- Base of a two-finger claw that holds a 120 g bottle. Origin: midway between the claw's two gears, on the plate's underside; x forward, z up.
- Behind: a 30 mm wide upright, front face at x = −21, with two M3 clearance holes at y = ±7, z = 10. It reaches up to z = 15.
- A standard servo hangs below, shaft up at (0, −14). Its 20 mm horn turns level with the plate. Ear holes at x = ±5, y = −28.65 and 20.85, with the ears 12 mm down.
- Upright M3 pivots at (0, 14) for the second gear, and at (21, ±5.5) for two links. Gears of module 2 with 0.3 mm backlash.
- The fingers' lower plates swing level with this plate, ahead of it and beside it. Their rear ends, 5 mm in radius, travel on 32 mm arms about (0, ±14), from straight ahead to 80° outward.
- The bottle's axis is at x = 75. Careless handling may load it with 20 N.
- The claw is stacked from above, one piece after another.
- Dry room; one a year.

Everything hangs on the flange at the back, so its root decides the thickness. At 28 wide and 2 thick it has 18.7 mm³. A load of 20 N on the bottle, 95 mm ahead, gives 1,900 / 18.7 = 102 MPa, a little over half of the sheet's yield. The bottle itself gives about 6.

The plate is laser-cut and bent once, with the flange standing up against the upright. From the 28 mm waist it widens into two ears for the servo. They end 6 mm beyond the standoffs, which the pressed-in type needs.

The pivots are tapped M3, so their screws stand as studs while sleeves, arms and links are stacked on them. The flange is tapped too.

A backlash of 0.3 lets the gears' centres close by only 0.4. The servo's holes and the pivots are therefore finished in one jig. Two standoffs stand 5 mm from the 21 mm horn hole, which is plugged while they are pressed.

CAD program (FreeCAD, mm):

```python
"""Claw plate. The origin lies midway between the two toothed arms. Pivot and flange screws stand in tapped holes, as studs."""

import math
import FreeCAD as App
import Part
from FreeCAD import Vector

SHEET = 2  # bent and flat aluminium
PLATE = 3  # thickness of the upright behind the flange
TRAY_T = 1.5
BEND_R = {TRAY_T: 1.5, SHEET: 2, PLATE: 4}  # inside radius
CLINCH_D, CLINCH_EDGE = 4.2, 6  # M3 self-clinching standoff: its hole, and from there to a free edge
MODULE = 2
SERVO_MID = -10.1  # middle of the case, from the output
SERVO_HOLES = [(SERVO_MID + x, y) for x in (-24.75, 24.75) for y in (-5, 5)]
HORN_D = 20
UPRIGHT_U = 408
UPRIGHT_V = (-16, 48)
FLANGE_W, FLANGE_SCREWS, FLANGE_SCREW_V = 28, (-7, 7), 43
GEAR_U, CLAW_V = 432, 33
TEETH = 14
GEAR_Y = MODULE * TEETH / 2
IDLER_AT = (21, 5.5)  # the idler link's fixed pivot


def angle_section(y, corner, foot_to, height, t):
    """A sheet of thickness t along x = corner .. foot_to, bent up at the corner."""
    way, r = math.copysign(1, foot_to - corner), BEND_R[t]
    centre = corner + way * (r + t)

    def point(x, z):
        return Vector(x, y, z)

    def bend_middle(radius):
        d = radius * math.sqrt(0.5)
        return point(centre - way * d, r + t - d)

    foot = Part.makePolygon([point(centre, 0), point(foot_to, 0), point(foot_to, t), point(centre, t)])
    inside = Part.Arc(point(centre, t), bend_middle(r), point(corner + way * t, r + t)).toShape()
    upright = Part.makePolygon([point(corner + way * t, r + t), point(corner + way * t, height),
                                point(corner, height), point(corner, r + t)])
    outside = Part.Arc(point(corner, r + t), bend_middle(r + t), point(centre, 0)).toShape()
    return Part.Face(Part.Wire(foot.Edges + [inside] + upright.Edges + [outside]))


CLAW_POSTS = [(y, -GEAR_Y - x) for x, y in SERVO_HOLES]
CLAW_PIVOTS = [(0, GEAR_Y), (IDLER_AT[0], -IDLER_AT[1]), IDLER_AT]

back, top, half = UPRIGHT_U + PLATE - GEAR_U, UPRIGHT_V[1] - CLAW_V, FLANGE_W / 2
waist, nose, ear = 15, IDLER_AT[0] + 5, 10
near, far = CLAW_POSTS[2][1] - CLINCH_EDGE, CLAW_POSTS[0][1] + CLINCH_EDGE

plate = angle_section(near, back, nose, top, SHEET).extrude(Vector(0, far - near, 0))

outline = [(back, -half), (-waist, -half), (-waist, -half - 6), (-ear, near), (ear, near), (waist, -half - 6), (nose, -ear), (nose, ear),
           (ear, far), (-ear, far), (-waist, half), (back, half)]
points = [Vector(x, y, 0) for x, y in outline]
plan = Part.Face(Part.makePolygon(points + points[:1])).extrude(Vector(0, 0, top))
corners = [e for e in plan.Edges
           if abs(e.CenterOfMass.z - top / 2) < 0.001 and e.CenterOfMass.x > -ear - 0.001]
plan = plan.makeFillet(4, corners)
plate = plate.common(plan)

flange_corners = [e for e in plate.Edges
                  if abs(e.CenterOfMass.z - top) < 0.001 and abs(abs(e.CenterOfMass.y) - half) < 0.001]
plate = plate.makeFillet(3, flange_corners)

holes = [Part.makeCylinder(HORN_D / 2 + 0.5, SHEET + 2, Vector(0, -GEAR_Y, -1))]
holes += [Part.makeCylinder(3 / 2, SHEET + 2, Vector(x, y, -1)) for x, y in CLAW_PIVOTS]
holes += [Part.makeCylinder(CLINCH_D / 2, SHEET + 2, Vector(x, y, -1)) for x, y in CLAW_POSTS]
holes += [Part.makeCylinder(3 / 2, SHEET + 2, Vector(back - 1, y, FLANGE_SCREW_V - CLAW_V), Vector(1, 0, 0))
          for y in FLANGE_SCREWS]

result = plate.cut(holes)
Part.show(result)
```
